This part aligns two KF25 vacuum flanges, stops them at a fixed gap and carries the O-ring that seals them. Measure from its axis and mid-plane.

- Flange faces: at ±1.95 mm, pressed on by up to 5 kN.
- Flange recesses: 26.2 mm diameter, 2.5 mm deep, edges broken at least 0.2 mm. ISO 2861 sets the centring diameter at 26 +0/−0.1 mm.
- Pipe bore: 24 mm, not to be narrowed.
- O-ring: nitrile, 27.94 mm bore (±0.4 mm) by 5.33 mm cord when free. It sits on the mid-plane, held without glue and replaceable by hand, and must stay within 40 mm outside when fitted.

Inside is vacuum at 1e-7 mbar, with dry gases and oil vapour, at -25 to 80 °C. We need 50,000 a year, cheaply, from a single-spindle lathe that grips each part once.

A sleeve with a central rib does all three jobs. The rib is 3.9 mm thick and stops the flanges; 5 kN gives at most about 88 N/mm² at the edge of the 1.8 mm waist behind the groove, well below the 240 N/mm² or so at which bare 6061-T6 yields.

The lips are 25.95 mm outside, mid-tolerance, and 2.05 mm high, so they clear the recess floors by 0.45 mm. Their outer edge breaks of 0.1 mm lead in. The 0.2 mm root fillets fit within the recess's edge break. A 25 mm bore stays outside the pipe's 24 mm even with the play taken up, but leaves a lip wall of only 0.475 mm, which can dent.

The groove root of 28.6 mm stretches the O-ring 2.4% and still grips the largest bore. The rib's 29.4 mm makes the groove 0.4 mm deep, shallow enough to snap over. Its 2.65 mm radius cradles the stretched cord, and 0.2 mm chamfers lead it on.

It is turned from 30 × 24 mm drawn tube in one grip.

CAD program (FreeCAD, mm):

```python
"""Centering ring. A thin sleeve with a central rib, grooved for the O-ring. Origin in the middle."""

import math

import FreeCAD as App
import Part
from FreeCAD import Vector

BORE = 25
HEIGHT = 8  # the lower lip mirrors the upper one
LIP_D = 25.95  # ISO 2861 KF25: 26 +0/-0.1, in the flange's recess of 26.2 x 2.5
LIP_BREAK = 0.1  # on both edges of each lip
LIP_ROOT_R = 0.2
RIB_D = 29.4
RIB_T = 3.9  # ISO 2861 KF25: the flanges stop on the rib at 26% squeeze
RIB_BREAK = 0.2  # leads the O-ring over the rib
GROOVE_D = 28.6  # stretches the O-ring by 2.4%, so it still grips at its largest bore
GROOVE_R = 2.65  # cradles the stretched cord

bore_r = BORE / 2
lip_r = LIP_D / 2
rib_r = RIB_D / 2
lip_z = HEIGHT / 2
rib_z = RIB_T / 2
root_z = rib_z + LIP_ROOT_R
root_mid = LIP_ROOT_R * (1 - math.sqrt(0.5))  # from the sharp corner to the middle of the arc
# half the groove's width at the rib's rim
groove_z = math.sqrt(GROOVE_R**2 - (GROOVE_D / 2 + GROOVE_R - rib_r) ** 2)

sleeve = Part.makePolygon([
    Vector(lip_r, 0, -root_z),
    Vector(lip_r, 0, -lip_z + LIP_BREAK),
    Vector(lip_r - LIP_BREAK, 0, -lip_z),
    Vector(bore_r + LIP_BREAK, 0, -lip_z),
    Vector(bore_r, 0, -lip_z + LIP_BREAK),
    Vector(bore_r, 0, lip_z - LIP_BREAK),
    Vector(bore_r + LIP_BREAK, 0, lip_z),
    Vector(lip_r - LIP_BREAK, 0, lip_z),
    Vector(lip_r, 0, lip_z - LIP_BREAK),
    Vector(lip_r, 0, root_z),
])
upper_root = Part.Arc(
    Vector(lip_r, 0, root_z),
    Vector(lip_r + root_mid, 0, rib_z + root_mid),
    Vector(lip_r + LIP_ROOT_R, 0, rib_z),
).toShape()
upper_rib = Part.makePolygon([
    Vector(lip_r + LIP_ROOT_R, 0, rib_z),
    Vector(rib_r - RIB_BREAK, 0, rib_z),
    Vector(rib_r, 0, rib_z - RIB_BREAK),
    Vector(rib_r, 0, groove_z),
])
groove = Part.Arc(
    Vector(rib_r, 0, groove_z),
    Vector(GROOVE_D / 2, 0, 0),
    Vector(rib_r, 0, -groove_z),
).toShape()
lower_rib = Part.makePolygon([
    Vector(rib_r, 0, -groove_z),
    Vector(rib_r, 0, -rib_z + RIB_BREAK),
    Vector(rib_r - RIB_BREAK, 0, -rib_z),
    Vector(lip_r + LIP_ROOT_R, 0, -rib_z),
])
lower_root = Part.Arc(
    Vector(lip_r + LIP_ROOT_R, 0, -rib_z),
    Vector(lip_r + root_mid, 0, -rib_z - root_mid),
    Vector(lip_r, 0, -root_z),
).toShape()

section = Part.Face(Part.Wire(
    sleeve.Edges + [upper_root] + upper_rib.Edges + [groove] + lower_rib.Edges + [lower_root]
))
ring = section.revolve(Vector(0, 0, 0), Vector(0, 0, 1), 360)

result = ring
Part.show(result)
```
